Each arm of a posable toy robot is a pair of identical side members, one on either side of small brackets at shoulder and wrist. With two arms that is 200,000 members a year.

Start from the shoulder pivot, with the upper arm hanging. On one member an elbow guard's M4 screw sits 30 mm straight below. The wrist pivot is 51.2 mm below and 21.2 mm forward. Both pivots are M4 screws that clamp the member against a bracket leg 10 mm wide; friction there holds the pose, so the faces must be flat. The shoulder's plate lies 11.5 mm above the pivot, and the member turns beneath it.

The arm and its load put 22 N mm on the shoulder, shared by the pair. A child may also push the hand sideways with 1 N, 70 mm from the pivot. Builders like spare holes at our 10 mm pitch. Keep it light.

The three given points lie on two straight runs of 30 mm, which meet at 45°. I join them with one flat cranked strip, so the elbow cannot slip and both clamping faces stay flat.

Seven 4.2 mm holes follow the line at 10 mm pitch: the two pivots, the elbow and four spares. The strip is 10 mm wide, matching the bracket legs. Its end reaches 5 mm past the pivot and turns freely under the shoulder plate.

The weight acts on the strip's edge, where it is very stiff. The sideways push governs: 70 N mm shared by two strips is 35 N mm each. Through a hole, 5.8 × 0.7² / 6 = 0.47 mm³, so the stress is 74 N/mm² in 0.7 mm DC01, well under yield.

At 200,000 a year it is pierced and blanked from coil. The cranks nest in each other, which saves steel. Tumbling and nickel plating follow. The elbow's corners have a 1.5 mm radius.

The part in OpenSCAD (millimetres):

```openscad
// Arm strip.

$fn = 96;

PITCH = 10;
HOLE = 4.2;
T = 0.7;
STRIP_W = 10;
PLATE_R = 1.5;
CRANK = 45;  // the elbow
ARM_PITCHES = 3;  // the pitches on each side of it
eps = 0.01;

function polar(length, degrees) = length * [cos(degrees), sin(degrees)];

// From the upper end down -y to the elbow at the origin, then on toward +x.
function cranked_holes(pitches) = [
    for (k = [pitches:-1:1]) [0, k * PITCH],
    for (k = [0:pitches]) polar(k * PITCH, CRANK - 90)
];

function arc(centre, r, from, to) =
    let (n = ceil(abs(to - from) * $fn / 360))
    [for (i = [0:n]) centre + polar(r, from + (to - from) * i / n)];

ARM_HOLES = cranked_holes(ARM_PITCHES);

// Round ends, with both corners of the elbow filleted.
module strip_outline() {
    upper_end = ARM_HOLES[0];
    lower_end = ARM_HOLES[len(ARM_HOLES) - 1];
    outer = polar((STRIP_W / 2 - PLATE_R) / cos(CRANK / 2), 180 + CRANK / 2);
    inner = polar((STRIP_W / 2 + PLATE_R) / cos(CRANK / 2), CRANK / 2);

    polygon(concat(
        arc(upper_end, STRIP_W / 2, 0, 180),
        arc(outer, PLATE_R, 180, 180 + CRANK),
        arc(lower_end, STRIP_W / 2, 180 + CRANK, 360 + CRANK),
        arc(inner, PLATE_R, 180 + CRANK, 180)
    ));
}

difference() {
    linear_extrude(T)
        strip_outline();
    for (p = ARM_HOLES)
        translate([p.x, p.y, -eps])
            cylinder(h = T + 2 * eps, d = HOLE);
}
```
